Make the seat for a stirrer's gear motor, which stands on four spacers above a bearing housing and drives a spindle through its hollow output. Datum: the spindle's axis.

- The spacers are hexagons 7 mm across flats with M4 threads in their tops, at x = −24 and 44 mm, y = ±40 mm.
- The motor's face has a centring boss 20 mm across and 2 mm high around the output, and M4 threads 9 mm deep at x = −18 and 26 mm, y = ±18 mm.
- Below the seat 12 mm is free for screw heads.
- The motor weighs 1 kg and reacts with up to 6 N m. The whole unit is tilted by 80 degrees in use.
- Warm, with some steam.
- 800 a year.

Every interface lies in one plane, so a flat laser-cut plate is enough. All the holes come from one cut, which keeps the centre hole true to the spacers' holes.

The thickness follows from the boss. It is 2 mm high, and a 3 mm plate takes it without letting it stand out below. An M4 × 10 screw from underneath then reaches 7 mm into the motor's 9 mm threads. The load doesn't decide: 6 N m shared by four spacers 47 to 59 mm from the axis is about 30 N at each.

The plate is 82 × 94 mm, 7 mm beyond the spacers' centres, with 7 mm corner radii concentric with them. The centre hole is 20.2 mm, so the boss drops in and locates the motor on the plate. All eight screw holes are 4.5 mm. The motor's four leave that job to the boss. The spacers' four let the plate shift by 0.25 mm each way, so their screws are tightened last, with the motor's output on the spindle, which centres plate and motor. I use 304, which needs no coating in steam.

The model, in CadQuery:

```python
"""Motor plate."""

import cadquery as cq

PLATE = 3
CLEAR = {3: 3.4, 4: 4.5, 5: 5.5, 6: 6.6, 8: 9}  # ISO 273 medium
MOTOR_PILOT = 20
STANDOFFS = [(x, y) for x in (-24, 44) for y in (-40, 40)]
STIR_HOLES = [(u, v) for u in (-26, 18) for v in (-18, 18)]

STIR_SCREWS = [(-u, v) for u, v in STIR_HOLES]

# The stirrer motor stands on it
(first, u), (last, _) = STANDOFFS[1], STANDOFFS[-1]
plate = (
    cq.Workplane("XY")
    .center((first + last) / 2, 0)
    .rect(last - first + 14, 2 * u + 14)
    .extrude(PLATE)
    .edges("|Z")
    .fillet(7)
    .faces(">Z")
    .workplane(origin=(0, 0, PLATE))
    .hole(MOTOR_PILOT + 0.2)
    .pushPoints(STANDOFFS + STIR_SCREWS)
    .hole(CLEAR[4])
)

result = plate
```
